Design the rear half of a lift-off hatch over the electronics of a small drone.

Datum: u rearward from the joint with the front half, y from the centre, z up from the seat at u 0.
- Opening, as u and half width: 0, 41; 85, 38; 145, 32; 177, 23; 195, 12; 203, 0.
- The seat falls rearward at 4.2° to u 191, then rises at 40°.
- The body's crown lies at z 19 at u 0, z 12 at u 75 and z -1 at u 205. At u 0 the surface is 8 lower at the opening's edge than at the crown.
- The seat holds one magnet, 6 across and 3 thick, at u 176 on the centre line, square to the seat and 0.125 proud of it.
- The front half is glued on at u 0.
- Suction in flight is about 4 N. The user opens it with cold fingers, and there is no room for a handle inside.
- Yearly need: 50.

A flush lid held by a magnet needs something to pull on. I put a solid ridge on the crown near the joint, 28 long, 10 wide and 8 high. Fingers pinch it from both sides to lift the lid, so its sides stand upright. From a ridge 4 high with rounded sides they would slip off: such sides lean inward by 31° at half height and more above, and dry skin on plastic holds only to about 27° (friction 0.5). The ridge's end at the joint is sloped over 10, so that it prints without support.

The load is small, so the skin is 0.6 of foamed PLA. The side walls and the rim on the seat are 1.2, because they are handled, and the rim is open in the middle to save mass. The edge stays 0.4 inside the opening.

The magnet sits in a tapered boss square to the sloping seat, so that it meets its partner flat. It stands 0.125 proud to touch it.

The piece is printed on its joint face, tail up. A frame 2.4 deep stiffens that face and takes the glue.

The part in build123d (millimetres):

```python
"""Hatch rear, drawn in its place on the body: x runs forward, the joint lies at x 555 and the brief's z 0 at z 172."""

from functools import cache
from math import atan2, cos, degrees, pi, sin
from build123d import *

SKIN = 0.6
PLATE = 1.2
PLAY = 0.3  # on radius, round the antenna's neck in the front half
GLUE = 0.1
SEAM = 0.25  # between the lid and its seat
ROOF = 1.2  # rise over run of every roof that prints without support
LENGTH = 1236
HULL = [
    (0, 7, 97, 108, 122, 2.2, 2.2),
    (40, 13, 88, 107, 129, 2.2, 2.4),
    (135, 25, 68, 104, 146, 2.3, 2.6),
    (230, 35, 52, 102, 160, 2.3, 2.8),
    (350, 47, 34, 100, 171, 2.4, 3.0),
    (480, 58, 19, 100, 184, 2.5, 3.2),
    (600, 65, 13, 100, 194, 2.8, 3.2),
    (705, 68, 13, 100, 198, 3.0, 3.2),
    (830, 68, 17, 100, 201, 2.7, 3.2),
    (925, 67, 22, 100, 202, 2.4, 3.2),
    (985, 64, 27, 100, 201, 2.3, 3.1),
    (1040, 59, 33, 100, 194, 2.2, 3.0),
    (1100, 50, 43, 100, 180, 2.1, 2.7),
    (1160, 39, 54, 99, 159, 2.0, 2.4),
    (1205, 27, 67, 98, 136, 2.0, 2.1),
    (1226, 18, 80, 98, 118, 2.0, 2.0),
    (LENGTH, 10, 88, 98, 108, 2.0, 2.0),
]
BLISTER = [(560, 6, 178, 186, 189, 2, 2), (600, 15, 178, 186, 199, 2.4, 2), (655, 19, 178, 186, 205, 2.6, 2), (682, 16, 178, 186, 203, 2.6, 2), (699, 6, 178, 186, 195, 2, 2)]
FINGER_GRIP = [(-14, -2), (14, -0.3), (4, 8), (-14, 8)]  # side line: along, height over the crown. The end at the joint slopes, to print without support
FINGER_GRIP_W = 10
HATCH_GRIP_X = 538
SILL_Z = 114
HATCH_SPLIT = 555
HATCH_PLAN = [(352, 0), (360, 12), (378, 23), (410, 32), (470, 38), (560, 41), (640, 38), (680, 29), (697, 15), (702, 0)]
HATCH_LINE = [(330, 187), (364, 158), (678, 181), (712, 211)]
HATCH_WINDOW = [(391, 0), (422, 26), (470, 31), (560, 34), (621, 31), (658, 0)]
FRAME_W = 2.4
KEEL_FRAMES, KEEL_DEEPER = (545, 760), 4  # deeper frames of the body, none of them in the hatch
CANOPY_MAGNETS = ((936, 59.5), (1072, 47))
HATCH_MAGNETS = (379, 669)
STUB_AT = (578, 0, 191)
STUB_LEAN = 35
STUB_NECK = 11
SMA_D = 6.35
MAGNET_D, MAGNET_T = 6, 3


def between(rows, x):
    """The row at x, on smooth curves through the rows that never overshoot them."""
    k = max(i for i in range(len(rows) - 1) if rows[i][0] <= x or i == 0)
    rate = lambda i, c: (rows[i + 1][c] - rows[i][c]) / (rows[i + 1][0] - rows[i][0])

    def slope(i, c):
        before, after = rate(max(i - 1, 0), c), rate(min(i, len(rows) - 2), c)
        return 2 * before * after / (before + after) if before * after > 0 else 0

    step = rows[k + 1][0] - rows[k][0]
    t = (x - rows[k][0]) / step
    return [(1 - t) ** 2 * ((1 + 2 * t) * rows[k][c] + t * step * slope(k, c)) + t * t * ((3 - 2 * t) * rows[k + 1][c] + (t - 1) * step * slope(k + 1, c)) for c in range(len(rows[0]))]


def hoop(row, inset=0.0):
    """A cross-section of the fuselage, as a left and a right half."""
    x, half, belly, widest, top, full_above, full_below = row
    points = []
    for k in range(13):
        out, up = sin(k * pi / 12) * (k < 12), -cos(k * pi / 12)
        full, high = (full_above, top - widest) if up > 0 else (full_below, widest - belly)
        reach = (out**full + abs(up) ** full) ** (-1 / full)
        points.append(Vector(x, (half - inset) * reach * out, widest + (high - inset) * reach * up))
    way = Vector(0, (half - inset) * pi / 12, 0)
    halves = ((points, [way, -way]), ([Vector(p.X, -p.Y, p.Z) for p in points[::-1]], [-way, way]))
    return Wire([Edge.make_spline(side, ways, parameters=list(range(13)), scale=False) for side, ways in halves])


@cache
def whole_hull(inset):
    stations = [*range(0, 1101, 50), 1135, 1163, 1186, 1204, 1218, 1229, LENGTH]
    return Solid.make_loft([hoop(between(HULL, x), inset) for x in stations])


def hull(rear, front, inset=0.0):
    """A length of the plain body, or of the room in it."""
    return whole_hull(inset) & block(rear, front)


def bulge(rows, inset=0.0):
    first, last = rows[0][0] + inset, rows[-1][0] - inset
    return Solid.make_loft([hoop(between(rows, first + (last - first) * k / 12), inset) for k in range(13)])


def above(line, grow=0.0, radius=0):
    """All that lies above a side line, across the fuselage."""
    with BuildPart() as room:
        with BuildSketch(Plane.XZ) as side:
            Polygon(*line, align=None)
            if radius:
                fillet(side.vertices().sort_by(Axis.Y)[:2], radius)
            if grow:
                offset(amount=grow, kind=Kind.INTERSECTION)
        extrude(amount=90, both=True)
    return room.part


def within(half_plan, floor, grow=0.0, curved=False):
    """All that lies within a symmetric plan, from a height upward."""
    with BuildPart() as room:
        with BuildSketch(Plane.XY.offset(floor)):
            ring = [(x, -y) for x, y in half_plan] + half_plan[-2:0:-1]
            if curved:
                ways = [(Vector(ring[(k + 1) % len(ring)]) - Vector(p)).normalized() + (Vector(p) - Vector(ring[k - 1])).normalized() for k, p in enumerate(ring)]
                with BuildLine():
                    Spline(*[Vector(p) + Vector(way.Y, -way.X).normalized() * grow for p, way in zip(ring, ways)], periodic=True)
                make_face()
            else:
                Polygon(*ring, align=None)
        extrude(amount=240 - floor, dir=(0, 0, 1))
    return room.part


def block(x0, x1, y0=-120, y1=120, z0=-10, z1=250):
    return Solid.make_box(x1 - x0, y1 - y0, z1 - z0, Plane((x0, y0, z0)))


def rod(d, start, end, end_d=None):
    start, way = Vector(start), Vector(end) - Vector(start)
    plane = Plane(start, z_dir=way)
    return Solid.make_cylinder(d / 2, way.length, plane) if end_d is None else Solid.make_cone(d / 2, end_d / 2, way.length, plane)


def on_hatch_floor(x):
    (x0, z0), (x1, z1) = HATCH_LINE[1:3]
    return Pos(x, 0, z0 + (z1 - z0) * (x - x0) / (x1 - x0)) * Rot(0, -degrees(atan2(z1 - z0, x1 - x0)), 0)


def on_sill(spots):
    return [Pos(x, way * y, SILL_Z) for x, y in spots for way in (1, -1)]


SILL_MAGNETS, FLOOR_MAGNETS = on_sill(CANOPY_MAGNETS), [on_hatch_floor(x) for x in HATCH_MAGNETS]
MAGNETS = [place * Pos(0, 0, SEAM / 2) for place in SILL_MAGNETS + FLOOR_MAGNETS]
AT_STUB = Pos(STUB_AT) * Rot(0, -STUB_LEAN, 0)


def bores(places, d, start, end):
    return [place * rod(d, (0, 0, start), (0, 0, end)) for place in places]


def magnet_pockets(places):
    return bores(places, MAGNET_D + 2 * GLUE, -MAGNET_T - GLUE, MAGNET_T + GLUE)


def ring_frame(x, wide):
    """A frame on the skin, with sloped flanks. A keel frame deepens toward the belly."""
    deeper = KEEL_DEEPER if x in KEEL_FRAMES else 0
    flank, hoops = 1.5 * (wide + deeper) + 1.2, []
    for step, inset, rise in ((-flank, -0.5, 0), (-0.6, wide, deeper), (0.6, wide, deeper), (flank, -0.5, 0)):
        station, half, belly, *rest = between(HULL, x + step)
        hoops.append(hoop((station, half, belly + rise, *rest), inset))
    return block(x - flank + 0.2, x + flank - 0.2) - Solid.make_loft(hoops, ruled=True)


def boss(place, high=4.2):
    return place * rod(9.2 + 2 * high * ROOF, (0, 0, 0), (0, 0, high), 9.2)


def finger_grip(x):
    """A ridge on the crown, by whose upright sides a lid is pinched and lifted off its magnets."""
    with BuildPart() as ridge:
        with BuildSketch(Plane.XZ):
            Polygon(*[(x + along, between(HULL, x + along)[4] + high) for along, high in FINGER_GRIP], align=None)
        extrude(amount=FINGER_GRIP_W / 2, both=True)
    return ridge.part


@cache
def hatch():
    rear, front = HATCH_PLAN[0][0] - 1, HATCH_PLAN[-1][0] + 1
    with BuildPart() as rim:
        add(block(rear - 1, front + 1))
        add(above(HATCH_LINE, -SEAM - PLATE), mode=Mode.SUBTRACT)
        add([boss(place) for place in FLOOR_MAGNETS])
        add(within(HATCH_WINDOW, 140), mode=Mode.SUBTRACT)
    with BuildPart() as room:
        add(hull(rear, front, SKIN) & block(0, LENGTH, z0=145))
        add(bulge(BLISTER, SKIN))
        add(within(HATCH_PLAN, 140, -0.4 - PLATE, curved=True), mode=Mode.INTERSECT)
        add(rim.part, mode=Mode.SUBTRACT)
        add(ring_frame(HATCH_SPLIT, FRAME_W), mode=Mode.SUBTRACT)
        add(block(HATCH_SPLIT, STUB_AT[0] + 12, -8, 8, STUB_AT[2] - 6), mode=Mode.SUBTRACT)
    with BuildPart() as lid:
        add(hull(rear, front))
        add([bulge(BLISTER), finger_grip(HATCH_GRIP_X)])
        add(above(HATCH_LINE, -SEAM) & within(HATCH_PLAN, 140, -0.4, curved=True), mode=Mode.INTERSECT)
        add(room.part, mode=Mode.SUBTRACT)
        add(magnet_pockets(MAGNETS[4:]), mode=Mode.SUBTRACT)
        with Locations(AT_STUB * Pos(0, 0, 10)):
            CounterBoreHole((SMA_D + 0.15) / 2, (STUB_NECK + 2 * PLAY) / 2, 10 + GLUE, 25)
    return lid.part


whole = hatch()
rear = 0
front = HATCH_SPLIT

with BuildPart() as piece:
    add(whole)
    add(block(rear, front), mode=Mode.INTERSECT)

result = piece.part
```
